A 24 V holding brake has a ring-shaped coil sunk in its iron magnet body. We need the former on which that coil is wound.
- Pocket in the iron: 27 mm inside diameter, 40 mm outside, 18 mm deep. Nothing may stand above the pole face at its mouth, except the connector.
- A slot 5 mm wide, and as deep as the pocket, runs from the pocket out through the rim, on one side.
- Coil: 1,360 turns of 0.2 mm wire, 0.226 mm over the enamel, and no more than 39 mm across.
- Connector: a two-pin socket, 4.6 × 3.6 mm, stands over that slot 23.2 mm from the axis, 0.5 mm below the pole face. Its 0.64 mm square pins are 2 mm apart and point into the pocket, where the coil's ends are soldered to them.
- The pocket is filled with epoxy afterwards. The coil runs hot for hours.
- Yearly need: 20,000.

The wire needs about 1,360 × 0.226² = 69 mm². A barrel 29.4 mm across and 15.3 mm between cheeks gives 4.8 × 15.3 = 73 mm² up to the 39 mm limit, so walls have to be thin: 0.9 mm at the least. PBT-GF30 fills that, insulates, and stands the coil's heat and the soldering beside it.

The body is 17.5 mm long and 39.6 mm across, with a bore of 27.2 mm at its narrow end, so it drops into the pocket with play for the resin.

It is injection-moulded round a tapered core. Two slides form the winding room. The cheeks grow from 0.9 mm at the sides to 1.1 mm where the slides meet, which is the draft the slides need. A 4.6 mm wide tongue on the upper cheek lies in the slot and carries the socket; two 1 mm holes take its pins. Socket and coil can then be soldered before they go into the iron.

The part in CadQuery (millimetres):

```python
"""Bobbin. It stands on the pocket's floor, z = 0, with the pole face at z = 18 and the slot toward +y."""

import math
import cadquery as cq

MOULD_DRAFT = 1  # plastics
MOULD_FILLET = 0.3
WINDOW_ID = 27
WINDOW_OD = 40
BOBBIN_T = 0.9
BOBBIN_L = 17.5
BOBBIN_PLAY = 0.2
COIL_COVER = 0.5
TERMINAL_Y = 23.2
TERMINAL_PITCH = 2
TERMINAL_HOLE = 1
BRAKE_SOCKET_W = 4.6
BRAKE_SOCKET_T = 3.6


def tan(degrees):
    return math.tan(math.radians(degrees))


BOBBIN_ID, BOBBIN_OD, WINDING_OD = WINDOW_ID + BOBBIN_PLAY, WINDOW_OD - 2 * BOBBIN_PLAY, WINDOW_OD - 2 * COIL_COVER
TERMINALS, TONGUE_END_Y = [(-TERMINAL_PITCH / 2, TERMINAL_Y), (TERMINAL_PITCH / 2, TERMINAL_Y)], TERMINAL_Y + BRAKE_SOCKET_T / 2
BOBBIN_LEAN = 1.2 * BOBBIN_L * tan(MOULD_DRAFT)
BARREL_OD, CHEEK_ROOT = BOBBIN_ID + BOBBIN_LEAN + 2 * BOBBIN_T, BOBBIN_T + 0.2


def winding_room():
    """Between the cheeks, which are thickest where the mould's two slides meet."""
    reach, thin = BOBBIN_OD / 2 + 1, BOBBIN_T
    barrel = cq.Workplane("XY").cylinder(BOBBIN_L, BARREL_OD / 2, centered=(True, True, False))
    return (
        cq.Workplane("XZ")
        .polyline([(-reach, thin), (0, CHEEK_ROOT), (reach, thin), (reach, BOBBIN_L - thin), (0, BOBBIN_L - CHEEK_ROOT), (-reach, BOBBIN_L - thin)])
        .close()
        .extrude(reach, both=True)
        .cut(barrel)
        .edges("%ELLIPSE")
        .fillet(MOULD_FILLET)
    )


bobbin = (
    cq.Workplane("XZ")
    .polyline([((BOBBIN_ID + BOBBIN_LEAN) / 2, 0), (BOBBIN_OD / 2, 0), (BOBBIN_OD / 2, BOBBIN_L), (BOBBIN_ID / 2, BOBBIN_L)])
    .close()
    .revolve(360, (0, 0, 0), (0, 1, 0))
    .cut(winding_room())
)

# a tongue carries the socket
tongue_length = TONGUE_END_Y - WINDING_OD / 2 + 1
tongue_sketch = (
    cq.Sketch()
    .push([(0, TONGUE_END_Y - tongue_length / 2)])
    .rect(BRAKE_SOCKET_W, tongue_length)
    .reset()
    .vertices()
    .fillet(MOULD_FILLET)
    .reset()
    .push(TERMINALS)
    .circle(TERMINAL_HOLE / 2, mode="s")
    .reset()
)
tongue = cq.Workplane("XY", origin=(0, 0, BOBBIN_L)).placeSketch(tongue_sketch).extrude(-BOBBIN_T)

result = bobbin.union(tongue)
```
